- Work surface in a hand-washing chamber: parts lie on it while liquid runs through to a sump.
- Parts measure up to 550 x 300 mm and 15 kg. Design for 200 N, as they may be set down hard.
- It stands on four rubber buffers, 20 mm in diameter and 25 mm high, spaced 670 x 345 mm on a level, coated floor. It must stay in place on them, yet lift out by hand for cleaning.
- Three stiffening strips, 3 mm thick and 20 mm high, run lengthwise under it from end to end, one in the middle and one 80 mm to each side. They need an unbroken surface above them.
- Hose fittings on the floor limit its length to 705 mm; the floor is 435 mm deep.
- Always wet with water-based cleaner at up to 45 °C, and scraped by steel parts.
- Yearly need: 3,000.

Steel parts would soon scrape through a coat, so the grate is bare 304, 1.5 mm thick, laser cut and folded. At 695 x 370 mm it leaves 72 mm beyond the longest part at each end and 35 mm in front and behind.

All four sides are folded down to a depth of 22 mm. They hang round the buffers with 1 mm of play, which locates the grate without screws. Their lower edges stay 4.5 mm above the floor, so they can't rub its coat.

The sides also carry load. If 200 N stands on one end of the middle strip, that end side takes it all at its centre. Counted alone, it sees 200 x 345 / 4 / 121 = 143 MPa, against a proof stress of about 210 MPa.

Liquid drains through 104 slots of 64 x 8 mm, in four rows at 80 mm pitch. Between the rows lie plain bands 16 mm wide, where the three strips are welded.

Fingers fit neither under the grate's edges, 4.5 mm above the floor, nor through its 8 mm slots. To lift it out by hand, there is a finger hole of 64 x 25 mm in the plain sheet at each end, the 64 mm running across the grate. Under the sheet, fingers have the buffers' 25 mm of height to curl in. The holes' centres lie 325 mm from the grate's middle lengthwise and 40 mm to the side, one on each side of the middle strip, so that the grate hangs level and the bands over the strips stay whole. Their edges are deburred, as bare hands may take hold there.

CAD program (build123d, mm):

```python
"""Grate. Its edges hang round its four rests, which locate it and keep it off the coated floor. Origin: the middle of its top; z points down."""

import math
from build123d import *

FRAME_SHEET = 1.5  # sheet thickness
CORNER_GAP = 0.2  # a flange stops so far short of a corner
GRATE_L, GRATE_W, GRATE_EDGE = 695, 370, 22
GRATE_SLOT, GRATE_PITCH, GRATE_COUNT = (8, 64), (24, 80), (26, 4)
GRATE_GRIP, GRATE_GRIP_AT = (25, 64), (325, 40)  # finger holes, deburred: size, and place from the middle


def tan(degrees):
    return math.tan(math.radians(degrees))


def oblong(x0, y0, x1, y1):
    return [(x0, y0), (x1, y0), (x1, y1), (x0, y1)]


def plate(face, outline, t, radius=0, mode=Mode.ADD):
    """A flat of thickness t on a plane, with rounded corners if a radius is given."""
    with BuildSketch(face) as flat:
        with BuildLine():
            Polyline(*outline, close=True)
        make_face()
        if radius:
            fillet(flat.vertices(), radius)
    extrude(flat.sketch, amount=t, dir=face.z_dir, mode=mode)


def fold(face, a, b, t, angle=90):
    """A bend on the edge a to b of a flat; it runs on to the left, and up for a positive angle. Gives the plane of the next flat."""
    start, end = face.from_local_coords(a), face.from_local_coords(b)
    along = (end - start).normalized()
    hinge = Axis(start + face.z_dir * (2 * t if angle > 0 else -t), along if angle > 0 else -along)
    with BuildSketch(Plane(start, along, along.cross(face.z_dir))) as edge:
        Rectangle((end - start).length, t, align=Align.MIN)
    revolve(edge.sketch, hinge, abs(angle))
    turn = Axis((0, 0, 0), hinge.direction)
    return Plane(hinge.position + (start - hinge.position).rotate(turn, abs(angle)), along, face.z_dir.rotate(turn, abs(angle)))


def flange(face, a, b, t, depth, mitres=(0, 0), angle=90):
    """A square flange, depth high outside, its ends cut back by the mitre angles. Gives its plane."""
    side, length, flat = fold(face, a, b, t, angle), math.dist(a, b), depth - 2 * t
    plate(side, [(0, 0), (length, 0), (length - flat * tan(mitres[1]), flat), (flat * tan(mitres[0]), flat)], t)
    return side


def pan(length, width, depth, t):
    """A tray on z = 0 with four sides folded up. Gives the planes of the sides at -y, +x, +y and -x."""
    x, y, g = length / 2 - 2 * t, width / 2 - 2 * t, CORNER_GAP
    plate(Plane.XY, oblong(-x, -y, x, y), t)
    edges = (((x - g, -y), (g - x, -y)), ((x, y - g), (x, g - y)), ((g - x, y), (x - g, y)), ((-x, g - y), (-x, y - g)))
    return [flange(Plane.XY, a, b, t, depth) for a, b in edges]


with BuildPart() as grate:
    pan(GRATE_L, GRATE_W, GRATE_EDGE, FRAME_SHEET)
    with BuildSketch():
        with GridLocations(*GRATE_PITCH, *GRATE_COUNT):
            SlotOverall(GRATE_SLOT[1], GRATE_SLOT[0], rotation=90)
        with Locations(*[(s * GRATE_GRIP_AT[0], s * GRATE_GRIP_AT[1]) for s in (-1, 1)]):  # diagonally opposite, so that it hangs level
            SlotOverall(GRATE_GRIP[1], GRATE_GRIP[0], rotation=90)
    extrude(amount=FRAME_SHEET, mode=Mode.SUBTRACT)

result = grate.part
```
